- Job: the fixed foot of a robot arm, between a steel plate and the waist reducer. Datum: waist axis and underside, y to the rear.
- Top, at 280 mm: the reducer's case, with a 380 mm spigot and twelve M12 screws on a 414 mm circle.
- A cable pipe stands on the axis. Its 140 mm flange lies 13 mm below the top, on four M6 screws on a 122 mm circle. Under it, a plastic bush with a 98 mm rim is pressed into an 88 mm bore.
- Below: M20 threads at (±282, ±355) and (±355, ±282), and two 20 mm pins at (±282, -404) that locate the front face.
- A cable bundle of 38 mm enters at the rear and turns up into the pipe. Hands must reach it.
- A crash stop at the front of the top face, 293 mm from the axis, takes 110 kN sideways. It stands on a steel ring, 632 mm outside, 520 mm inside and 12 mm thick, which six M8 screws on a 576 mm circle hold on the top.
- Steel covers close the openings on all four sides, each with four M6 screws: 294 x 200 mm apart at front and rear, 284 x 140 mm at the sides. Two M6 earth screws sit inside the rear opening.
- Loads: 20 kN m overturning, 7.8 kN m twist.
- Room: 990 mm square.
- 1,000 a year.

A hollow box with openings on four sides, a round top and a wide foot suits a sand casting, and cast iron is stiff and cheap enough to be generous with. The pattern pays at 1,000 a year.

The foot is 37 mm thick (35 mm under the bolts) and 788 mm from front to rear, so the M20 bolts stand outside the box, where a hex key reaches them. The walls are 18 mm, but 62 mm deep round the front and rear openings. Four ribs run out to the corners, and carry the overturning moment from the drum to the bolts.

The two pins reach back to y = -394, and the foot's raw edge would stand 1 to 1.5 mm clear of them, so that they located nothing. The foot therefore has a pad at x = ±282, 30 mm wide and 30 mm high, cast out to y = -397 and milled to -394 together with the front face. The M20 bolts have 24 mm holes, which leave 2 mm each way to push both pads against the pins.

The top is 35 mm thick under the reducer's flange. The M12 threads are 23 mm deep, and their drillings end inside the metal. Two M16 threads and two reamed 16 mm holes hold the crash stop.

The underside is open, which lets the core out. Front and rear have openings of 264 x 160 mm for hands and cables. A cast web low inside holds the cable tie, so the bundle can rise on the axis. Only faces and seats are milled; the holes are drilled in a jig. The stop's two dowel holes are reamed through the steel ring once it is screwed down.

CAD program (FreeCAD, mm):

```python
"""Base."""

import FreeCAD as App
import Part
from FreeCAD import Vector
import math

MIDDLE = [(0, 0)]
WAYS = {"+X": Vector(1, 0, 0), "-X": Vector(-1, 0, 0), "+Y": Vector(0, 1, 0), "-Y": Vector(0, -1, 0), "+Z": Vector(0, 0, 1), "-Z": Vector(0, 0, -1)}


def spot(way, level, a=0, b=0):
    return Vector(*{"X": (level, a, b), "Y": (a, level, b), "Z": (a, b, level)}[way[-1]])


def facing(way, level, a=0, b=0):
    """The place on a face whose z points the way that the face looks."""
    return App.Placement(spot(way, level, a, b), App.Rotation(Vector(0, 0, 1), WAYS[way]))


def polar(r, angle, a=0, b=0):
    return a + r * math.cos(math.radians(angle)), b + r * math.sin(math.radians(angle))


def ring(r, count, start=0, a=0, b=0):
    return [polar(r, start + 360 * k / count, a, b) for k in range(count)]


def four(da, db, a=0, b=0):
    return [(a - da, b - db), (a + da, b - db), (a + da, b + db), (a - da, b + db)]


def paired(points):
    """The points, and their mirror images in the reverse order."""
    return [*points, *[(-p[0], *p[1:]) for p in reversed(points)]]


def oblong(a0, a1, b0, b1, r=0):
    """An outline is a list of corners (a, b), or (a, b, radius)."""
    return [(a0, b0, r), (a1, b0, r), (a1, b1, r), (a0, b1, r)]


def octagon(half, corner, r=0):
    return paired([(half - corner, -half, r), (half, corner - half, r), (half, half - corner, r), (half - corner, half, r)])


PITCH = {3: 0.5, 4: 0.7, 5: 0.8, 6: 1, 8: 1.25, 10: 1.5, 12: 1.75, 16: 2, 20: 2.5}
TAP_DRILL = {3: 2.5, 4: 3.3, 5: 4.2, 6: 5, 8: 6.8, 10: 8.5, 12: 10.2, 16: 14, 20: 17.5}
DRAFT = 1.1
LEAD_IN = 0.5
STOCK = 3
TIE_WEB = 14
BASE_HEIGHT = 280
BASE_BOLTS = four(282, 355) + four(355, 282)
BASE_FLANGE, BASE_FACE, BASE_WALL = 35, 394, 18
PIN_PADS, PIN_PAD = (-282, 282), 30  # x of the pads that meet the locating pins, and their width and height
BASE_RIB = [(330, -STOCK), (497, -STOCK), (495, 40), (362, 222), (330, 222)]
BASE_TUNNEL = oblong(-132, 132, 40, 200, 15)
BASE_TIE = Vector(0, 215, 24)  # the harness is tied low, so that it rises on the waist's axis for as long as it can
EARTH_BOSS, EARTH_FACE, BASE_EARTHS = oblong(58, 128, 14, 88, 6), 238, [(76, 78), (110, 78)]  # two bare spots for earth screws, on a boss that stands on the web for the cable tie
BASE_PLUGS = [(238, (128, -328)), (225, (338, 100))]  # height and place
COVER_SCREWS = four(147, 100, 0, 121)
SIDE_FACE, SIDE_OPENING = 390, oblong(-125, 125, 72, 184, 15)
SIDE_PADS = [App.Placement(Vector(0, 0, 0), App.Rotation(Vector(0, 0, 1), angle))
             * App.Placement(Vector(SIDE_FACE, 0, -STOCK), App.Rotation(Vector(0, 1, 0), -DRAFT)) for angle in (0, 180)]  # the side covers lie on the drafted faces
SIDE_SCREWS = four(142, 70, 0, 131)
WAIST_CASE_BOLTS, PIPE_SCREWS, PIPE_BORE, BUSH_SEAT = ring(207, 12, 15), ring(61, 4, 45), 88, BASE_HEIGHT - 19.1
RING_SCREWS = ring(288, 6, 0)
STOP_BOLTS, STOP_DOWELS = [(-52, -293), (-3, -293)], [(-27.5, -293), (36, -293)]  # in a crash the stop's upright bends, at 110 kN, before they give
# kind, way, level, at, size, depth
BASE_CUTS = [
    ("face", "+Z", BASE_HEIGHT, MIDDLE, 634, STOCK), ("face", "-Z", 0, MIDDLE, (804, 804), STOCK),
    ("seat", "+Z", BASE_HEIGHT, MIDDLE, 380, 5), ("seat", "+Z", BASE_HEIGHT - 5, MIDDLE, 140, 8),
    ("bore", "+Z", BASE_HEIGHT - 13, MIDDLE, 99, 6.1), ("seat", "+Z", BUSH_SEAT, MIDDLE, PIPE_BORE, 18),
    ("face", "-Y", -BASE_FACE, [(0, 120)], (334, 244), STOCK), ("face", "+Y", BASE_FACE, [(0, 120)], (334, 244), STOCK),
    ("face", "-Y", -BASE_FACE, [(x, PIN_PAD / 2) for x in PIN_PADS], (PIN_PAD + 6, PIN_PAD + 10), STOCK),
    ("bore", "+Z", BASE_FLANGE + 2, BASE_BOLTS, 40, 2), ("drill", "+Z", BASE_FLANGE, BASE_BOLTS, 24, BASE_FLANGE),
    ("tap", "+Z", BASE_HEIGHT, WAIST_CASE_BOLTS, 12, 23), ("tap", "+Z", BASE_HEIGHT, RING_SCREWS, 8, 16),
    ("tap", "+Z", BASE_HEIGHT, STOP_BOLTS, 16, 32), ("ream", "+Z", BASE_HEIGHT, STOP_DOWELS, 16, 24),
    ("spot", "+Y", EARTH_FACE + 2, BASE_EARTHS, 26, 2), ("tap", "+Y", EARTH_FACE, BASE_EARTHS, 6, 14),
    *[("tap", "+Z", level, [place], 6, 14) for level, place in BASE_PLUGS],
    ("tap", "+Z", BASE_HEIGHT - 13, PIPE_SCREWS, 6, 14),
    ("tap", "-Y", -BASE_FACE, COVER_SCREWS, 6, 14), ("tap", "+Y", BASE_FACE, COVER_SCREWS, 6, 14)]
BASE_SLANTED = [(pad, ("tap", "+X", 0, SIDE_SCREWS, 6, 14)) for pad in SIDE_PADS]


def corners(outline):
    """For each corner: its point, the unit vectors back, on and inward, half its angle, and its radius."""
    found = []
    for before, here, after in zip(outline[-1:] + outline[:-1], outline, outline[1:] + outline[:1]):
        p, r = Vector(here[0], here[1], 0), here[2] if len(here) == 3 else 0
        back = (Vector(before[0], before[1], 0) - p).normalize()
        on = (Vector(after[0], after[1], 0) - p).normalize()
        found.append((p, back, on, (back + on).normalize(), math.acos(back.dot(on)) / 2, r))
    return found


def inset(outline, distance):
    """The outline of a convex shape, drawn in; its round corners keep their centres."""
    drawn = []
    for p, back, on, inward, half, r in corners(outline):
        q = p + inward * (distance / math.sin(half))
        drawn.append((q.x, q.y, r - distance if r else 0))
    return drawn


def sketch(outline, axis="Z", level=0):
    arcs = []
    for p, back, on, inward, half, r in corners(outline):
        reach = r / math.tan(half)
        points = (p + back * reach, p + inward * (r / math.sin(half) - r), p + on * reach)
        arcs.append(([spot(axis, level, q.x, q.y) for q in points], r))
    edges = []
    for ((start, middle, end), r), following in zip(arcs, arcs[1:] + arcs[:1]):
        if r:
            edges.append(Part.Arc(start, middle, end).toShape())
        edges.append(Part.LineSegment(end, following[0][0]).toShape())
    return Part.Wire(edges)


def prism(outline, lo, hi, axis="Z"):
    return Part.Face(sketch(outline, axis, lo)).extrude(WAYS["+" + axis] * (hi - lo))


def spun(profile):
    """An outline of (radius, z), turned about z."""
    points = [Vector(r, 0, z) for r, z in profile]
    return Part.Face(Part.makePolygon(points + points[:1])).revolve(Vector(0, 0, 0), Vector(0, 0, 1), 360)


def peg(d, way, level, length, at=MIDDLE):
    return [Part.makeCylinder(d / 2, length, spot(way, level, *p), WAYS[way]) for p in at]


def round_top(body, top, edge):
    if not edge:
        return body
    return body.makeFillet(edge, [e for e in body.Edges if abs(e.CenterOfMass.z - top) < 0.01])


def drafted(outline, top, edge=0):
    """A body as it leaves the sand: the outline at the parting, drawn in toward the top, whose edges are rounded."""
    drawn_in = (top + STOCK) * math.tan(math.radians(DRAFT))
    body = Part.makeLoft([sketch(outline, "Z", -STOCK), sketch(inset(outline, drawn_in), "Z", top)], True, True)
    return round_top(body, top, edge)


def drafted_disc(r, top, edge=0):
    height = top + STOCK
    body = Part.makeCone(r, r - height * math.tan(math.radians(DRAFT)), height, Vector(0, 0, -STOCK))
    return round_top(body, top, edge)


def tie_web(place, half):
    """A web across a core, with two windows for a cable tie; the harness lies on it along y."""
    web = prism(oblong(-28, 28, -TIE_WEB, 0, 5), -half, half, "X")
    return web.cut(peg(24, "-Z", 0, TIE_WEB, [(-22, 0), (22, 0)])).translated(place)


def drill_depth(kind, size, depth):
    """How deep a hole has its full diameter: taps and reamers need room below their work."""
    return depth + (3 * PITCH[size] if kind == "tap" else 2 if kind == "ream" else 0)


def drill_size(kind, size):
    return TAP_DRILL[size] if kind == "tap" else size - (0.2 if size <= 13 else 0.5) if kind == "ream" else size


def machine(body, cuts):
    """face: takes depth of stock off above the level, over a diameter or (width, height);
    seat: a fitting bore with a lead-in; bore and spot: flat-bottomed; drill, ream and tap: holes with the drill's point."""
    milled, holes = [], []
    for cut in cuts:
        if cut[0] == "face":
            milled += face_bodies(*cut)
        else:
            (milled if cut[0] in ("seat", "bore", "spot") else holes).extend(hole_bodies(*cut))
    return body.cut(milled).cut(holes)


def machine_slanted(body, slanted):
    """Holes that are measured from places of their own."""
    return body.cut([hole.transformed(place.toMatrix()) for place, cut in slanted for hole in hole_bodies(*cut)])


def face_bodies(kind, way, level, at, size, depth):
    if not isinstance(size, tuple):
        return peg(size, way, level, depth, at)
    out = 1 if way[0] == "+" else -1
    w, h = size
    return [prism(oblong(a - w / 2, a + w / 2, b - h / 2, b + h / 2), level, level + out * depth, way[1]) for a, b in at]


def hole_bodies(kind, way, level, at, size, depth):
    r = size / 2
    drill, deep = drill_size(kind, size), drill_depth(kind, size, depth)
    wall = [(r + LEAD_IN, 0), (r, -LEAD_IN), (r, -depth)] if kind == "seat" else [(r, 0), (r, -depth)]
    if kind == "tap":
        wall += [(drill / 2, -depth), (drill / 2, -deep)]
    if kind == "ream":
        wall[-1:] = [(r, -deep), (drill / 2, -deep)]
    tip = 0.3 * drill if kind in ("drill", "tap", "ream") else 0
    hole = spun([(0, 0), *wall, (0, wall[-1][1] - tip)])
    return [hole.transformed(facing(way, level, *p).toMatrix()) for p in at]


def base_skin():
    rib = drafted(oblong(300, 520, -14, 14), 230).common(prism(BASE_RIB, -20, 20, "Y"))
    bodies = [drafted(outline, top, edge) for outline, top, edge in [
        (octagon(393, 90, 12), BASE_FLANGE + 2, 4), (octagon(350, 182, 30), 225, 8), (oblong(-166, 166, -410, 410, 12), 238, 4),
        (oblong(-SIDE_FACE, SIDE_FACE, -172, 172, 16), 220, 8),
        *[(oblong(x - PIN_PAD / 2, x + PIN_PAD / 2, -410, -370), PIN_PAD, 0) for x in PIN_PADS]]]
    bodies += [drafted_disc(334, 250, 6), drafted_disc(320, BASE_HEIGHT + STOCK)]
    bodies += [rib.rotated(Vector(0, 0, 0), Vector(0, 0, 1), angle) for angle in (45, 135, 225, 315)]
    skin = bodies[0].multiFuse(bodies[1:]).removeSplitter()
    return skin.common(prism(oblong(-420, 420, -BASE_FACE - STOCK, BASE_FACE + STOCK), -10, BASE_HEIGHT + 10))


def base_room():
    room = drafted(octagon(350 - BASE_WALL, 172, 30), 205, 12).multiFuse([
        drafted(oblong(BASE_WALL - SIDE_FACE, SIDE_FACE - BASE_WALL, -154, 154, 20), 200, 10),
        prism(SIDE_OPENING, -420, 420, "X"),
        drafted_disc(268, 245, 15),
        prism(BASE_TUNNEL, -420, 420, "Y")]).removeSplitter()
    return room.cut(tie_web(BASE_TIE, 340)).cut(prism(EARTH_BOSS, EARTH_FACE - 24, EARTH_FACE + 2, "Y"))


def make_base():
    base = base_skin().cut(base_room())
    base = machine(base, BASE_CUTS)
    base = machine_slanted(base, BASE_SLANTED)
    return base.removeSplitter()


result = make_base()
Part.show(result)
```
